On a camera gimbal, a 20 mm aluminium tube lies across an open saddle on the roll motor. Design the piece that holds it there. Datum: the tube's axis, with z pointing away from the motor.

- The saddle is 34 mm across the tube and 15 mm along it. Its top face lies at z = −0.5 mm.
- It has two M2.5 threads, 6 mm deep, 14 mm to each side of the tube's axis.
- The screws are M2.5 × 12.
- The tube's wall is 1 mm, so it must be gripped evenly. A dowel in the saddle already sets its angle.
- The camera and its arms pull with 23 N at 2 g, 105 mm ahead of the tube.
- The tube must come off for service without disturbing its bonded ends.

The saddle's dowel stands up into the tube's wall, so the tube can't be slid through a closed eye, though its bonded ends are no wider than itself. It must be laid in and lifted out, so the saddle's other half is a separate cap.

It is half a ring with two lugs, milled from 6061 flat bar, 15 mm long and 34 mm wide like the saddle. The bore is 20 mm, so it bears on the thin tube all round its half and doesn't dent it. The wall over the tube is 2.5 mm, and a 2.6 mm radius leads it into the lugs.

The cap starts at z = 0.5 mm. That leaves a 1 mm gap to the saddle, so the screws squeeze the tube before the faces can meet. The lugs end at 7.5 mm. A 12 mm screw then passes 7 mm of lug and the gap, and has 4 mm in the thread.

Screw holes are 2.9 mm, since the tube itself places the cap.

CAD program (CadQuery, mm):

```python
"""Hub cap. z = 0 is the beam's axis."""

import math
import cadquery as cq

CLEAR = {2.2: 2.5, 2.5: 2.9, 3: 3.4, 4: 4.5}
RING_WALL = 2.5
BEAM_D = 20
HUB_W = 34
HUB_HALF = 7.5
HUB_SPLIT = 1
CAP_LUG = 7.5
CAP_SCREWS = [(0, -14), (0, 14)]

ring_r = BEAM_D / 2 + RING_WALL
ring_y = math.sqrt(ring_r**2 - CAP_LUG**2)  # where the ring meets the lugs

cap = (
    cq.Workplane("YZ", origin=(-HUB_HALF, 0, 0))
    .moveTo(-HUB_W / 2, HUB_SPLIT / 2)
    .lineTo(-HUB_W / 2, CAP_LUG)
    .lineTo(-ring_y, CAP_LUG)
    .threePointArc((0, ring_r), (ring_y, CAP_LUG))
    .lineTo(HUB_W / 2, CAP_LUG)
    .lineTo(HUB_W / 2, HUB_SPLIT / 2)
    .close()
    .extrude(2 * HUB_HALF)
    .edges("|X")
    .filter(lambda e: abs(e.Center().y) < HUB_W / 2 - 1)
    .fillet(2.6)
)

beam = cq.Workplane("YZ", origin=(-HUB_HALF, 0, 0)).circle(BEAM_D / 2).extrude(2 * HUB_HALF)
screws = (
    cq.Workplane("XY", origin=(0, 0, HUB_SPLIT / 2))
    .pushPoints(CAP_SCREWS)
    .circle(CLEAR[2.5] / 2)
    .extrude(CAP_LUG - HUB_SPLIT / 2)
)

result = cap.cut(beam).cut(screws)
```
